Design the slide that holds a utility knife's blade (61.9 × 18.9 × 0.6 mm, two 3.3 × 4 mm back notches at 6.35 mm pitch) and locks it against 100 N along its length or on its edge; 500,000 are needed a year. From the screw axis on the joint plane, the extended blade's edge is centred at x −67.7, y −9.2, its upper face 0.15 mm below the joint; the track's walls stand at y −10.05 and 10.76, drafted 3°, the 30° nose crosses y 0 at x −78.5, and the room reaches 2.9 mm below the joint and 1 mm above it, or 5 mm each way by the walls behind x −62. Lock notches 3.4 mm wide, with 0.85 mm teeth, lie in the upper wall from x −32.5 back; a button with a 4.4 × 1.8 mm stud at x −36.1 must release within 1.1 mm and 15 N, and the slide must stay seated in the opened handle.

Holding, locking and springing can all come from one strip: 0.7 mm C45 steel, pierced, embossed and bent in a progressive die, then spring tempered and zinc plated. It is baked for some hours at about 200 °C straight after plating, because hydrogen from the bath can crack a hardened finger that stays under preload.

Flanges 19.1 mm apart hold the blade's edge and back, and two 3 mm pegs enter its notches. A pad 1.3 mm high lifts the blade out of the 1.05 mm bend radii onto the flanges' flats.

The rear top flange runs on as a finger with a sideways tab, tapered like the notches. Pressed 2.9°, it drops the tab 24.5 × tan 2.9° = 1.2 mm, clear of the teeth. It is formed 1.5° high so that it relatches itself. At 100 N the tab pulls 6.7 mm to the side of the 4.15 mm wide root, about 370 MPa nominal, so the inside corner there has a 1.6 mm radius.

A foot turned down from the web bears on the lower wall as deep as the tab does on the upper, which keeps the sprung slide from rocking out of the open track.

The model, in FreeCAD:

```python
"""Carrier, drawn as it sits latched: the finger is formed 1.5 degrees higher than shown."""

import math
import FreeCAD as App
import Part
from FreeCAD import Vector

BLADE_H = 18.9
BLADE_T = 0.6
BLADE_NOTCH_PITCH = 6.35
BLADE_X, EDGE_Y = -67.7, -9.2  # middle of the cutting edge
BACK_Y = EDGE_Y + BLADE_H
NOSE_X = -78.5
NOSE_SLOPE = math.tan(math.radians(30))
DRAFT = 3
SHEET, BEND_R, TIP_R = 0.7, 1.05, 0.5
CUT_W, CUT_R = 1.5, 0.7  # the relief between two flanges
PLAY = 0.1
SIDE_PLAY = 0.15
PAD_X, PAD_L, PAD_W, PAD_R, PAD_H = -59, 22, 6.4, 2, 1.3  # embossed: it lifts the blade out of the bends, onto the flanges' flats
BLADE_Z = -SIDE_PLAY - BLADE_T / 2
WEB_Z = BLADE_Z - BLADE_T / 2 - PAD_H  # the web's face toward the blade
LEG_Z = WEB_Z + BEND_R  # where the flanges leave their bends
TOP_BEND_Y, LOW_BEND_Y, PEG_BEND_Y = BACK_Y + PLAY - BEND_R, EDGE_Y - PLAY + BEND_R, 6.8
TOP_Y, LOW_Y = TOP_BEND_Y + BEND_R + SHEET, LOW_BEND_Y - BEND_R - SHEET
PEG_W, LIP_Z, WEB_SETBACK = 3, 0.7, 3  # flanges and pegs end at the second; the web ends so far behind the nose
PEGS = [(x - PEG_W / 2, x + PEG_W / 2) for x in (BLADE_X - BLADE_NOTCH_PITCH / 2, BLADE_X + BLADE_NOTCH_PITCH / 2)]
LIP_X = (-80, PEGS[0][0] - CUT_W)  # front top flange: it takes the cutting force
TOP_X, TOP_Z = (PEGS[1][1] + CUT_W, -57), 4.8  # rear top flange: it holds the blade's rear down, and is the finger's root
LOW_X = (-72.2, -40.2)  # lower flange: from the nose, and short of the punch that stakes the button
FOOT_X = (LOW_X[1] + CUT_W, -33.6)  # turned down into the base, opposite the latch tab: it keeps the sprung carrier seated with the cover off
FINGER_W, FINGER_ROOT_R = 4.6, 1.6
LATCH_X = -32.5
LATCH_W = 3
LATCH_Z = 5
LEAN = math.tan(math.radians(DRAFT))
TRACK_Y = (LOW_Y + LEG_Z * LEAN, TOP_Y + LATCH_Z * LEAN)  # the base's drafted walls: the finger presses its tab on one, the lower flange on the other
FOOT_BEND_Y = TRACK_Y[0] + LATCH_Z * LEAN + BEND_R + SHEET  # the foot reaches as deep as the tab, and bears on the lower wall
BUTTON_X = -36.1
STUD_L = 4.4
STUD_W = 1.8


def rounded(corners):
    """A face through corners (x, y) or (x, y, radius)."""
    points = [Vector(c[0], c[1], 0) for c in corners]
    bends = []
    for i, corner in enumerate(corners):
        point = points[i]
        if len(corner) == 2:
            bends.append((point, None, point))
            continue
        radius = corner[2]
        back = (points[i - 1] - point).normalize()
        ahead = (points[(i + 1) % len(points)] - point).normalize()
        half = back.getAngle(ahead) / 2
        setback = radius / math.tan(half)
        inward = (back + ahead).normalize()
        middle = point + inward * (radius / math.sin(half) - radius)
        bends.append((point + back * setback, middle, point + ahead * setback))
    edges = []
    for (start, middle, end), after in zip(bends, bends[1:] + bends[:1]):
        if middle is not None:
            edges.append(Part.Arc(start, middle, end).toShape())
        edges.append(Part.LineSegment(end, after[0]).toShape())
    return Part.Face(Part.Wire(edges))


def latch_corner(way, z, radius):
    """A corner on the tab's front (-1) or rear (1) flank."""
    return LATCH_X + way * (LATCH_W / 2 + LEAN * z), z, radius


PEG_RELIEF_Y, LOW_RELIEF_Y, SHOULDER_Y, WAIST_Z = PEG_BEND_Y - 0.8, LOW_BEND_Y + 1.1, 7.6, LEG_Z + FINGER_ROOT_R + 0.05
WEB_FRONT = [(x, (NOSE_X + WEB_SETBACK - x) / NOSE_SLOPE, 1) for x in (LOW_X[0], LIP_X[0])]
WEB_REAR = [(TOP_X[1], SHOULDER_Y, 1), (-46, SHOULDER_Y, 2), (FOOT_X[1], 2, 2)]
WEB_LOW = [(FOOT_X[0], LOW_RELIEF_Y, CUT_R), (LOW_X[1], LOW_RELIEF_Y, CUT_R)]
FINGER = [(TOP_X[0], 3.4, 1), (-57.5, TOP_Z, 4), (-53, TOP_Z, 6), (-44, FINGER_W / 2, 6), latch_corner(1, FINGER_W / 2, 2),
          latch_corner(1, -LATCH_Z, 0.4), latch_corner(-1, -LATCH_Z, 0.4), latch_corner(-1, -FINGER_W / 2, TIP_R),
          (-42, -FINGER_W / 2, 5), (-51.5, WAIST_Z, 4), (TOP_X[1], WAIST_Z, FINGER_ROOT_R)]
TOP_LIPS = [(LIP_X, TOP_BEND_Y, 1, LIP_Z), *[(peg, PEG_BEND_Y, 1, LIP_Z) for peg in PEGS]]
ROOT, FOOT, LOW_LIP = (TOP_X, TOP_BEND_Y, 1, LEG_Z), (FOOT_X, FOOT_BEND_Y, -1, -LATCH_Z), (LOW_X, LOW_BEND_Y, -1, LIP_Z)
FLANGES = [FOOT, *TOP_LIPS, ROOT, LOW_LIP]


def bend_line(xs, y, way, _tip):
    return [(x, y) for x in xs[::way]]


def web_top():
    """The web's corners from its front top flange to the finger's root."""
    return [corner for lip, after in zip(TOP_LIPS, [*TOP_LIPS[1:], ROOT])
            for corner in (*bend_line(*lip), (lip[0][1], PEG_RELIEF_Y, CUT_R), (after[0][0], PEG_RELIEF_Y, CUT_R))]


def quarter_bend(x0, x1, y, z, way, up):
    """A bend about the line through (y, z), from the web to a flange."""
    inner, outer, diagonal = BEND_R, BEND_R + SHEET, math.sqrt(0.5)

    def at(radius, across, down):
        return Vector(x0, y + way * radius * across, z - up * radius * down)

    profile = Part.Wire([
        Part.Arc(at(inner, 1, 0), at(inner, diagonal, diagonal), at(inner, 0, 1)).toShape(),
        Part.LineSegment(at(inner, 0, 1), at(outer, 0, 1)).toShape(),
        Part.Arc(at(outer, 0, 1), at(outer, diagonal, diagonal), at(outer, 1, 0)).toShape(),
        Part.LineSegment(at(outer, 1, 0), at(inner, 1, 0)).toShape(),
    ])
    return Part.Face(profile).extrude(Vector(x1 - x0, 0, 0))


web = rounded([*WEB_FRONT, *web_top(), *bend_line(*ROOT), *WEB_REAR, *bend_line(*FOOT), *WEB_LOW, *bend_line(*LOW_LIP)])
carrier = web.translated(Vector(0, 0, WEB_Z)).extrude(Vector(0, 0, -SHEET))

# the pad, and its hollow
pad_corners = [(PAD_X + sx * (PAD_L / 2 + PAD_H), sy * (PAD_W / 2 + PAD_H), PAD_R + PAD_H)
               for sx, sy in ((-1, -1), (1, -1), (1, 1), (-1, 1))]
pad = rounded(pad_corners).translated(Vector(0, 0, WEB_Z - SHEET)).extrude(Vector(0, 0, SHEET + PAD_H))
pad = pad.makeChamfer(PAD_H, [e for e in pad.Edges if e.BoundBox.ZMin > WEB_Z + PAD_H / 2])
carrier = carrier.fuse(pad).cut(pad.translated(Vector(0, 0, -SHEET)))

for (x0, x1), y, way, tip in FLANGES:
    up = 1 if tip > WEB_Z else -1
    z = WEB_Z - SHEET / 2 + up * (BEND_R + SHEET / 2)
    # its leg; that of the root runs on as the spring finger
    outline = rounded([(x0, z), *(FINGER if tip == LEG_Z else [(x0, tip, TIP_R), (x1, tip, TIP_R)]), (x1, z)])
    outline = outline.rotated(Vector(0, 0, 0), Vector(1, 0, 0), 90)
    leg = outline.translated(Vector(0, y + way * BEND_R, 0)).extrude(Vector(0, way * SHEET, 0))
    carrier = carrier.fuse(quarter_bend(x0, x1, y, z, way, up)).fuse(leg)

stud_r = STUD_W / 2
front, rear = BUTTON_X - STUD_L / 2 + stud_r, BUTTON_X + STUD_L / 2 - stud_r
stud_slot = Part.Wire([
    Part.LineSegment(Vector(front, TOP_Y, -stud_r), Vector(rear, TOP_Y, -stud_r)).toShape(),
    Part.Arc(Vector(rear, TOP_Y, -stud_r), Vector(rear + stud_r, TOP_Y, 0), Vector(rear, TOP_Y, stud_r)).toShape(),
    Part.LineSegment(Vector(rear, TOP_Y, stud_r), Vector(front, TOP_Y, stud_r)).toShape(),
    Part.Arc(Vector(front, TOP_Y, stud_r), Vector(front - stud_r, TOP_Y, 0), Vector(front, TOP_Y, -stud_r)).toShape(),
])
stud_hole = Part.Face(stud_slot).extrude(Vector(0, -SHEET, 0))
carrier = carrier.cut(stud_hole)

result = carrier.removeSplitter()
Part.show(result)
```
